- Holds up a hanging LED cabinet by its lock: a coned 14 mm head on an 8 mm stem, plain for 20 below the head.
- Datum: the lock's axis and the channel floor on which the jaw slides. The channel is 22.4 wide and 16 deep; a roof is at 19.5.
- Clamped, the head's underside is at 17.5. Unclamped, it can rise 2.5 more.
- The rising head must push the jaw clear within 11 mm of travel; springs of 8 to 18 N return it under the head.
- Once loaded, it must not be possible to pull the jaw away.
- A 3 mm plate above the channel moves the jaw through an opening 19.3 wide and 17.3 long, centred 1 mm off the axis, in the direction in which the jaw opens. The other way the opening runs on 15 wide, to 18.5 from the axis, to let the head through; the shoulders beside it push the jaw open.
- 1,880 N in use, five times that without breaking.
- Outdoors, greased; 2,000 a year.

The head's small contact area and constant rubbing call for hard steel, so the jaw is C45, milled, hardened, tempered to 34 to 38 HRC and zinc plated. Left harder, it could take up hydrogen in the plating bath and crack under a hanging cabinet.

It is a fork with a parallel throat of 8.4 for the 8 mm stem. The head rests behind the stem and on both sides, on about 62 mm², so 1,880 N gives 30 MPa and the head isn't cocked. Below the throat a 35° ramp, 16 wide, meets the rising head and turns its lift into sideways travel. At full travel the opening is 7.5 past the axis, enough for the head's 7 mm radius.

The top has a round seat, 15 across and 1.5 deep. Its mouth is only 10.4 wide, so a head lying in it overlaps the edges by 1.8 a side and locks the jaw until it is lifted. That uses 1.5 of the 2.5 mm available.

A boss of 19 by 17 keys the jaw into the moving plate. The plate only pushes; the weight goes down into the channel floor.

The model, in CadQuery:

```python
"""Catch jaw. A hardened fork that carries the lock's head, with a ramp under its throat and a seat in its boss. Its origin is on the lock axis, at its base."""

import math
import cadquery as cq

EDGE = 1
SMALL_EDGE = 0.5
JAW_W = 22
JAW_H = 19
JAW_FRONT = -15
JAW_BACK = 10
THROAT, THROAT_Y = 8.4, 1  # parallel slot for the stem: the head bears behind it and on both sides, to 4.7 past its axis
SEAT_D, SEAT_DEPTH = 15, 1.5  # a hanging head lies in the seat and blocks the jaw until it is lifted out
BOSS_Y, BOSS_W, BOSS_L, BOSS_H = 1, 19, 17, 3.2  # holds the seat, and keys the jaw into the slide
RAMP_W, RAMP_H, RAMP_ANGLE, RAMP_Y = 16, 15, 35, -1  # the rising head pushes the jaw back along this ramp


def tan(degrees):
    return math.tan(math.radians(degrees))


def open_slot(y, width, z=0):
    """A sketch of a slot that ends round about y and runs out through the jaw's front."""
    return cq.Workplane("XY", origin=(0, y + JAW_FRONT, z)).slot2D(width - 2 * JAW_FRONT, width, 90)


RAMP_TOP_Y = RAMP_Y - RAMP_H * tan(RAMP_ANGLE)

body = (
    cq.Workplane("XY", origin=(0, (JAW_FRONT + JAW_BACK) / 2, 0))
    .rect(JAW_W, JAW_BACK - JAW_FRONT)
    .extrude(JAW_H - BOSS_H)
    .edges("|Z")
    .fillet(EDGE)
    .faces("<Z")
    .edges()
    .chamfer(SMALL_EDGE)
)
boss = (
    cq.Workplane("XY", origin=(0, BOSS_Y, JAW_H - BOSS_H))
    .rect(BOSS_W, BOSS_L)
    .extrude(BOSS_H)
    .edges("|Z")
    .fillet(EDGE)
)
ramp = (
    open_slot(RAMP_Y, RAMP_W)
    .workplane(offset=RAMP_H)
    .center(0, RAMP_TOP_Y - RAMP_Y)
    .slot2D(RAMP_W - 2 * JAW_FRONT, RAMP_W, 90)
    .loft(ruled=True)
)
seat = cq.Workplane("XY", origin=(0, 0, JAW_H)).circle(SEAT_D / 2).extrude(-SEAT_DEPTH)

result = (
    body.union(boss)
    .cut(ramp)
    .cut(open_slot(RAMP_TOP_Y, RAMP_W, RAMP_H).extrude(JAW_H - RAMP_H))
    .cut(open_slot(THROAT_Y, THROAT).extrude(JAW_H))
    .cut(seat)
)
```
